- Frames a status display in the middle of a vehicle's end, between two trim strips, and continues their shape.
- Datum: centreline, end face, floor.
- Trim strips end at ±188.5 mm. Their outer line, as depth behind the end face at height: 36 at 407, 31 at 386, 1.5 at 349, 0 at 330.
- The cover below ends at height 329.5. It has a notch: ±150 at height 305, widening to ±178 at the cover's top (on a line toward ±188 at 338), with 0.5 mm to spare.
- Deck: underside at 407, front edge 30 behind the end face; M5 threads from below at ±160, 53 behind the face.
- Display: 138 x 46, centred at height 364; its body, 158 x 54 and 14 deep, begins 6 behind the pane. The pane, black acrylic 286 x 56 x 2 with corners of radius 4 and an opening of 139 x 47 for the display, is bonded in front, its back level with the deck's edge.
- Indoors, occasional knocks. 80 a year.

Outside, the bezel must match a bent trim profile and a sloped notch; inside, it is hollow. At 80 a year no mould pays for that, so it is printed in PA12 powder and painted. Powder needs no supports under the roof or in the cavity.

The front carries on the trims' profile, then falls back as a funnel with sloped sides to a floor 30 mm behind the face. The pane is bonded to that floor, level with the deck's edge. The floor is 6 mm thick, with a 139 x 47 mm opening that leaves the display 0.5 mm all round.

Behind the floor the piece is hollowed out to walls of 3 mm, which makes room for the display's body and for a hand with a key. A 4 mm roof reaches under the deck, with two 5.5 mm holes for the M5 screws from below.

In three places the piece departs from the plain outlines:

- Above height 385 the trims' profile lies deeper than the floor. A front that kept to it would leave the pane's top edge up to 2.4 mm clear of its seat, and thin the floor to 0.9 mm where it meets the roof, too little for knocks. So between the funnel's sides the floor runs on up to the deck, 30 mm behind the face and 6 mm thick. Beyond them, where the front keeps the trims' line, the wall would be as thin: there the hollow begins 40 mm behind the face, not 36, which leaves nearly 5 mm at the roof and still clears the screws' heads. The hollow changes depth at ±147 mm, 13 mm inside the funnel's sides; a step in line with them would leave floor and wall joined by only 1 mm at the roof.
- The funnel ends 28 mm inside the outline. At 30 mm the pane's lower corners would strike its slopes 0.4 mm before they reached the floor; 28 mm leaves them 1.6 mm.
- From height 330 up the piece is ±188 mm wide, and stands 0.5 mm over the cover's top. If it kept to the notch's slopes, a three-cornered hole of about 10 x 8 mm would stay open on each side, between the cover's top and the trims' ends.

The model, in CadQuery:

```python
"""Display bezel. The origin is on the floor in the middle of the vehicle: the end face is at y = -830, and z is the height."""

from math import atan2, cos, sin
import cadquery as cq

CLEARANCE = {3: 3.4, 4: 4.5, 5: 5.5, 6: 6.6, 8: 9, 10: 11, 12: 13.5}

HALF_L = 830
DECK = 415
DECK_T = 8
RIM_LOW = 330
NOTCH, NOTCH_LOW, NOTCH_FLOOR = 188, 150, 305
DECK_LOW = DECK - DECK_T
NOTCH_SCREWS = [(-160, -777), (160, -777)]


def shifted(corners, by):
    """The corners of a closed outline moved to their left."""
    out, count = [], len(corners)
    for k, (x, y) in enumerate(corners):
        before, after = corners[k - 1], corners[(k + 1) % count]
        coming, going = atan2(y - before[1], x - before[0]), atan2(after[1] - y, after[0] - x)
        turn = atan2(sin(going - coming), cos(going - coming))
        way, far = coming + turn / 2, by / cos(turn / 2)
        out.append((x - far * sin(way), y + far * cos(way)))
    return out


RIM = [(36, DECK_LOW), (31, 386), (1.5, 349), (0, RIM_LOW)]  # inset and height
NOTCH_BACK = 68


def front(depth=0):
    """A workplane parallel to the end face, this far behind it."""
    return cq.Workplane("XZ", origin=(0, depth - HALF_L, 0))


def notch_outline(inset, depth=0, top=DECK):
    corners = [(-NOTCH, top), (-NOTCH, RIM_LOW + 8), (-NOTCH_LOW, NOTCH_FLOOR), (NOTCH_LOW, NOTCH_FLOOR), (NOTCH, RIM_LOW + 8), (NOTCH, top)]
    return front(depth).polyline(shifted(corners, inset)).close()


DISPLAY = (138, 46)
DISPLAY_Z = 364
DISPLAY_BACK = 30
FUNNEL = 28  # how far inside the outline the funnel ends; the pane's lower corners lie 29.6 inside it


def make_display_bezel():
    """Carries the rim's chamfer down and round the display."""
    bezel = (
        cq.Workplane("YZ", origin=(0, -HALF_L, 0))
        .polyline([(0, NOTCH_FLOOR), (NOTCH_BACK, NOTCH_FLOOR), (NOTCH_BACK, DECK_LOW), *RIM])
        .close()
        .extrude(NOTCH, both=True)
    )
    # over the cover's top, out to the trims' ends
    ends = front().center(0, (RIM_LOW + DECK) / 2).rect(2 * NOTCH, DECK - RIM_LOW).extrude(-NOTCH_BACK)
    bezel = bezel.intersect(notch_outline(0).extrude(-NOTCH_BACK).union(ends))

    funnel = cq.Solid.makeLoft([
        notch_outline(2, 0, DECK + 40).val(),
        notch_outline(FUNNEL, DISPLAY_BACK, DECK + 40).val(),
    ])
    bezel = bezel.cut(cq.Workplane(obj=funnel))

    # the floor runs on up to the deck
    bezel = bezel.union(notch_outline(FUNNEL, DISPLAY_BACK, DECK_LOW + FUNNEL).extrude(-10))
    bezel = bezel.cut(notch_outline(3, DISPLAY_BACK + 10, DECK_LOW - 1).extrude(-NOTCH_BACK))

    # deeper behind the floor, but not as far out as the funnel's sides
    bezel = bezel.cut(
        front(DISPLAY_BACK + 6)
        .center(0, (NOTCH_FLOOR + DECK_LOW - 1) / 2)
        .rect(2 * NOTCH_LOW - 6, DECK_LOW - 1 - NOTCH_FLOOR - 6)
        .extrude(-NOTCH_BACK)
    )

    bezel = bezel.cut(
        cq.Workplane("XY", origin=(0, DISPLAY_BACK - HALF_L, DISPLAY_Z))
        .box(DISPLAY[0] + 1, 20, DISPLAY[1] + 1)
    )
    screws = cq.Workplane("XY", origin=(0, 0, DECK_LOW)).pushPoints(NOTCH_SCREWS).circle(CLEARANCE[5] / 2).extrude(-5)
    return bezel.cut(screws)


result = make_display_bezel()
```
